- Main beam of a lifting arm. x runs along the arm from its main pivot.
- Ends: a flange plate with its face at x = 258 and a web plate with its face at x = 998. Both have a 60 mm hole for hoses, which run inside the beam.
- From x = 890 on, the beam lies between two fork cheeks, 120 apart, and is joined to them.
- Two lugs for a lift cylinder hang below it around x = 854.
- Loads: 2.7 kN m of bending, and 6.2 kN m of twist when the load stands 1.7 m to one side. Twist in this beam may lower that load by 20 mm at most.
- 20 a year, indoors.

Twist is the hard case, so the section must be closed, and a round tube is the lightest closed one. It fills the 120 mm between the cheeks, which then weld straight to its flanks.

The wall follows from the sag. Over 740 mm, a 3 mm wall lets the load drop 26 mm and a 4 mm wall 20, with nothing in hand. With 6 mm it drops 14.

Stress is then moderate. Twist gives 6.2e6 / (2 x 10,207 x 6) = 51 N/mm2 of shear, and bending gives 2.7 kN m / 58.3 cm3 = 46.

The tube is S355, since flange, web, cheeks and lugs are all welded to it. It is sawn square to 740 mm and has no holes. The hoses run down the 108 mm bore from one end plate to the other, out of harm's way.

CAD program (build123d, mm):

```python
"""Arm tube. It stands along z, which is the brief's x: z = 0 is the flange plate's face at x = 258, and z = 740 the web plate's at x = 998."""

import math
from build123d import *

def sin(degrees):
    return math.sin(math.radians(degrees))


def cos(degrees):
    return math.cos(math.radians(degrees))


ARM_L, ARM_TUBE = 1140, (120, 6)
ROOT_L = 223
ROOT_END_T = 20
ARM_FLANGE_T = 15
ARM_TUBE_X = ROOT_L + ROOT_END_T + ARM_FLANGE_T
FORK_GAP = 130
FORK_WEB_T = 12
section = ARM_TUBE
length = ARM_L - FORK_GAP - FORK_WEB_T - ARM_TUBE_X
start = 0
end = 0

over = 1.5 * section[0]
with BuildPart() as bar:
    with BuildSketch(Plane.XY.offset(-over)):
        if len(section) == 3:
            w, h, wall = section
            RectangleRounded(w, h, 1.5 * wall)
            RectangleRounded(w - 2 * wall, h - 2 * wall, wall / 2, mode=Mode.SUBTRACT)
        else:
            Circle(section[0] / 2)
            if len(section) == 2:
                Circle(section[0] / 2 - section[1], mode=Mode.SUBTRACT)
    extrude(amount=length + 2 * over)
    split(bisect_by=Plane((0, 0, 0), z_dir=(-sin(start), 0, cos(start))), keep=Keep.TOP)
    split(bisect_by=Plane((0, 0, length), z_dir=(-sin(end), 0, cos(end))), keep=Keep.BOTTOM)

result = bar.part
```
